At sea, an underwater vehicle is caught by a line on a plastic horn at its bow. The horn needs a backbone through the flooded nose to the pressure bulkhead. Distances are from the nose tip.

- The bulkhead's face is 440 mm aft. An M12 stud stands 18 mm out of it, on the axis.
- The nose skin has a 35 mm hole on the axis, and a sensor plate inside has a slot 36 mm wide.
- The horn has a socket 42 mm deep ahead of the tip, and is drawn on by an M12 screw from the front. It comes off for service.
- The line pulls with 3 kN across the axis, 105 mm ahead of the tip. The skin takes the side force at the tip; this part takes the bending.
- It must be screwed home with simple tools before the nose goes on.

One per vehicle, ten a year.

The line bends the part with 3 kN × 105 mm = 315 N·m at the nose tip. In a 32 mm round bar that is 100 MPa, half the yield of annealed 316. A 25 mm bar would reach 205 MPa, which is yield. The 32 mm bar still passes the skin's hole with 1.5 mm all round.

Stainless 316 can stay bare in the flooded nose, and its threads bear the horn's repeated removal if the screw never goes in dry. That screw is stainless too, and would gall. It goes in clean, with fresh medium-strength thread locker each time, which also lubricates. The bulkhead's stud is stainless as well and gets the same locker, and the bar is screwed hard against the bulkhead, so that it stays put when the horn's screw is undone. Bright round bar is already smooth enough for the socket, so the work is sawing, facing, tapping and one cross hole. The ends are faced square on a lathe: 0.1 mm out across the end at the bulkhead would set the bar 1.4 mm aside at the skin, where it has only 1.5 mm.

The length is 482 mm: 440 mm to the tip and 42 mm to fill the socket. Each end has an M12 thread 24 mm deep, for the stud and for the horn's screw.

An 8 mm cross hole, 120 mm from the bulkhead, takes a bar for tightening. The line's bending has dropped to about a quarter there, so the hole does not govern.

The model, in CadQuery:

```python
"""Tie rod. z runs forward from the bulkhead's face; the nose tip is at z = 440."""

import cadquery as cq

PITCH = {3: 0.5, 4: 0.7, 5: 0.8, 6: 1, 8: 1.25, 10: 1.5, 12: 1.75}
BANDS = (460, 2500)
WET = 20
ROD_THREAD = 24
TIE_ROD_D = 32
TOMMY_HOLE = 8
HORN_SEAT = 42


def tap(body, face, d, depth):
    """A blind thread, drilled three pitches deeper."""
    body = body.faces(face).workplane().hole(d, depth)
    return body.faces(face).workplane().hole(d - PITCH[d], depth + 3 * PITCH[d])


TIE_ROD_L = BANDS[0] - WET + HORN_SEAT

bar = cq.Workplane("XY").circle(TIE_ROD_D / 2).extrude(TIE_ROD_L)
bar = tap(bar, "<Z", 12, ROD_THREAD)
bar = tap(bar, ">Z", 12, ROD_THREAD)

# for the bar that screws it home
tommy = (
    cq.Workplane("YZ", origin=(0, 0, TIE_ROD_L / 4))
    .circle(TOMMY_HOLE / 2)
    .extrude(TIE_ROD_D, both=True)
)

result = bar.cut(tommy)
```
